- Floor of the pump unit under a spraying drone's tank. It shields the pumps from stubble and carries their hood and the flowmeter.
- Datum: the pump body's vertical axis, at the plate's upper face; x across, y rearward.
- Pump body: stands on the plate, with pilots for 3.5 mm tapping screws at x ±19, y 0.
- Strainer: screws into the body from below, head 26 across; must come out with the plate in place.
- Hood: flange 128 wide and 208 long, 2.5 thick, M3 x 6 screws at x ±60, y ±30.
- Flowmeter: flange 84 x 12, 2.5 thick, M3 x 6 screws at x ±38, y 114.
- The plate leaves upward with the tank, between beams 206 apart and past two leg sockets, which reach in to x ±98 forward of y -57.
- Leaked and washed-in liquid must run off. No nuts: there is no room for a spanner.
- 1,000 a year.

Everything on this plate is flat-mounted, so it stays a flat sheet: laser cut, with no tool to pay for. The M3 x 6 screws set the thickness. After a 2.5 mm flange they have 3.5 mm left, so 3 mm of aluminium gives full thread without nuts. I choose 5052-H32, which stands wet salts well.

At 196 mm wide it passes the beams with 5 mm on each side. At 252 mm long it reaches 126 mm back, past the flowmeter's flange. Square corners would touch the leg sockets. With a radius of 80 mm they pass with an estimated clearance below 1 mm, to be tested, and the flowmeter still lies wholly on the plate.

A 28 mm hole lets the strainer's head through, with 1 mm all round. Two clear holes take the pump body's screws. Six holes are cut small and then drilled and tapped M3. Four 6 mm holes drain what collects under the hood. Tumbling removes the laser's burrs.

CAD program (CadQuery, mm):

```python
"""Guard plate. z = 0 is its lower face; the brief's datum, the upper face, lies at z = 3."""

import cadquery as cq


def four(x, y):
    return [(x, y), (-x, y), (-x, -y), (x, -y)]


CLEAR = {2.9: 3.2, 3: 3.4, 3.5: 3.9, 4: 4.5, 5: 5.5}
STRAINER_HEAD = (26, 8)
TEE_SCREWS = [(19, 0), (-19, 0)]
HOOD_SCREWS = four(60, 30)
GUARD = (196, 252, 80)
GUARD_T = 3
METER_SCREWS = [(38, 114), (-38, 114)]


def make_guard_plate():
    length, width, radius = GUARD
    return (
        cq.Workplane("XY")
        .box(length, width, GUARD_T, centered=(True, True, False))
        .edges("|Z")
        .fillet(radius)
        .faces(">Z")
        .workplane(origin=(0, 0, GUARD_T))
        .pushPoints(TEE_SCREWS)
        .hole(CLEAR[3.5])
        .pushPoints([(0, 0)])
        .hole(STRAINER_HEAD[0] + 2)
        .pushPoints(four(32, 56))
        .hole(6)  # drains
        .pushPoints(HOOD_SCREWS + METER_SCREWS)
        .hole(3)  # tapped M3, drawn at the thread's outer diameter
    )


result = make_guard_plate()
```
